Two belt drives in a robot's arm each hang from a plate, and one design must serve both: 1,200 a year.

Origin: the motor's axis on the plate's underside, x toward the driven pulley. The motor stands on top, shaft down. One drive has a servo with a 30 mm pilot, 2.5 mm long, and four 4.5 mm holes on a 46 mm circle at 45°. The other has a gearhead with the same pilot and four M4 threads, 8 mm long, on 40 mm at 0°. A pulley turns 0.5 mm under the plate; its first 7 mm are a hub 22 mm across.

Four posts, 12 mm across with M4 threads in their tops, carry it at x = ±22, y = ±40. The belt pulls toward +x with about 300 N. The motor must shift by 3 mm each way along x and be pushed back in a controlled way to tension the belt. The arm's walls are 110 mm apart, and one plate's rear end stands between two bracket legs 102 mm apart. The other drive's axis is 83 mm away along x, and the plate nearer the driven pulleys sits 27 mm higher.

Both bolt patterns fit on one plate, since one lies at 45° and the other at 0°. The servo has plain holes, so its pattern is tapped. The gearhead has threads, so its pattern is plain. Its screws come from below, and their heads, 4 mm high, clear the pulley's hub by 5.5 mm. A 30.2 mm hole takes either pilot.

Steel S235, 4 mm thick, gives an M4 thread nearly six turns. It is cut by laser, bent once, then drilled and tapped. The plate is 96 mm wide, which leaves 3 mm to each bracket leg. It is 80 mm long, so the two plates lie 3 mm apart in mid-travel. Shifted toward each other they overlap by 3 mm, but the higher one's tab ends 3 mm above the lower one, and its tension screws pass over it too.

Slots of 4.5 mm, with 6 mm of travel, sit over the posts. For tensioning, the rear edge is bent down into a tab that ends 20 mm below the underside. Two M4 threads in it, at y = ±40, point straight at the rear posts. Screws there push against the posts and draw the plate back against the belt. Two screws also let the fitter keep the motor square.

The model, in build123d:

```python
"""Motor plate."""

import math
from typing import NamedTuple
from build123d import *

class Holes(NamedTuple):
    """A pattern of like holes that go into the face on a plane."""

    plane: Plane
    points: list
    d: float
    depth: float
    thread: float = 0  # length of thread; 0 is a plain hole
    through: bool = False
    sink: float = 0  # diameter of a 90 degree countersink


class Servo(NamedTuple):
    frame: float
    length: float
    flange: float
    pilot: float
    circle: float
    hole: float
    shaft: float
    shaft_length: float


def top(z, x=0):
    return Plane((x, 0, z), x_dir=(1, 0, 0), z_dir=(0, 0, 1))


def bottom(z, x=0):
    return Plane((x, 0, z), x_dir=(1, 0, 0), z_dir=(0, 0, -1))


def polar(radius, angle):
    return radius * math.cos(math.radians(angle)), radius * math.sin(math.radians(angle))


def circle_of(diameter, count, start=0):
    return [polar(diameter / 2, start + 360 * k / count) for k in range(count)]


def grid(xs, ys):
    return [(x, y) for y in ys for x in xs]


def both(value):
    return -value, value


def lean(height, angle):
    return height * math.tan(math.radians(angle))


PITCH = {2: 0.4, 3: 0.5, 4: 0.7, 5: 0.8, 6: 1, 8: 1.25, 10: 1.5, 32: 1.5}
CLEAR = {2: 2.4, 3: 3.4, 4: 4.5, 5: 5.5, 6: 6.6, 8: 9, 10: 11}
DRILL_POINT = 140
ROLL_SERVO = Servo(frame=40, length=80, flange=6, pilot=30, circle=46, hole=4.5, shaft=8, shaft_length=25)
GEARHEAD_CIRCLE = 40
PLATE_THICK, PLATE_FRONT, PLATE_BACK, PLATE_WIDTH, PLATE_TAB, PLATE_PILOT = 4, 34, 46, 96, 24, 30.2
POST_X = 22
POST_Y = 40
SLOT_TRAVEL = 6
TENSION_DROP = 17
POST_POINTS = grid(both(POST_X), both(POST_Y))
PLATE_MOTOR_TAPS = Holes(top(PLATE_THICK), circle_of(ROLL_SERVO.circle, 4, 45), 4, PLATE_THICK, PLATE_THICK, True)  # 40 mm servo flange
PLATE_GEARHEAD_HOLES = Holes(bottom(0), circle_of(GEARHEAD_CIRCLE, 4), CLEAR[4], PLATE_THICK, through=True)
TENSION_TAPS = Holes(Plane((-PLATE_BACK, 0, PLATE_THICK - TENSION_DROP), x_dir=(0, 1, 0), z_dir=(-1, 0, 0)),
                     grid(both(POST_Y), [0]), 4, PLATE_THICK, PLATE_THICK, True)
PLATE_LINE = [(PLATE_FRONT, PLATE_THICK / 2), (PLATE_THICK / 2 - PLATE_BACK, PLATE_THICK / 2), (PLATE_THICK / 2 - PLATE_BACK, PLATE_THICK - PLATE_TAB)]


def turned(profile):
    """The solid that an (r, z) outline sweeps about z."""
    with BuildPart(mode=Mode.PRIVATE) as body:
        with BuildSketch(Plane.XZ):
            Polygon(*profile, align=None)
        revolve(axis=Axis.Z)
    return body.part


def drill(*patterns):
    """Cuts hole patterns: threads at their major diameter, blind holes with the drill's point."""
    for holes in patterns:
        r = holes.d / 2
        core = r - PITCH[holes.d] / 2 if 0 < holes.thread < holes.depth else r
        profile = [(0, 0), (holes.sink / 2, 0), (r, r - holes.sink / 2)] if holes.sink else [(0, 0), (r, 0)]
        if core < r:
            profile += [(r, -holes.thread), (core, -holes.thread)]
        point = 0 if holes.through else lean(core, 90 - DRILL_POINT / 2)
        tool = turned(profile + [(core, -holes.depth), (0, -holes.depth - point)])
        with Locations(*places(holes)):
            add(tool, mode=Mode.SUBTRACT)


def places(holes, grip=0.0):
    """Where the screws of a pattern bear, with so much between head and tapped face."""
    return [holes.plane.location * Pos(x, y, grip) for x, y in holes.points]


def bent_strip(line, thickness, width):
    """Sheet bent along a middle line in the XZ plane, with an inside radius of one thickness."""
    with BuildPart(mode=Mode.PRIVATE) as strip:
        with BuildLine(Plane.XZ) as middle:
            FilletPolyline(*line, radius=1.5 * thickness)
        with BuildSketch(Plane((line[0][0], 0, line[0][1]), x_dir=(0, 1, 0), z_dir=(1, 0, 0))):
            Rectangle(width, thickness)
        sweep(path=middle.wire())
    return strip.part


def plate_cutouts():
    with BuildSketch(mode=Mode.PRIVATE) as cutouts:
        Circle(PLATE_PILOT / 2)
        with Locations(*POST_POINTS):
            SlotCenterToCenter(SLOT_TRAVEL, CLEAR[4])
    return cutouts.sketch


with BuildPart() as plate:
    add(bent_strip(PLATE_LINE, PLATE_THICK, PLATE_WIDTH))
    extrude(plate_cutouts(), PLATE_THICK, mode=Mode.SUBTRACT)
    drill(PLATE_MOTOR_TAPS, PLATE_GEARHEAD_HOLES, TENSION_TAPS)

result = plate.part
```
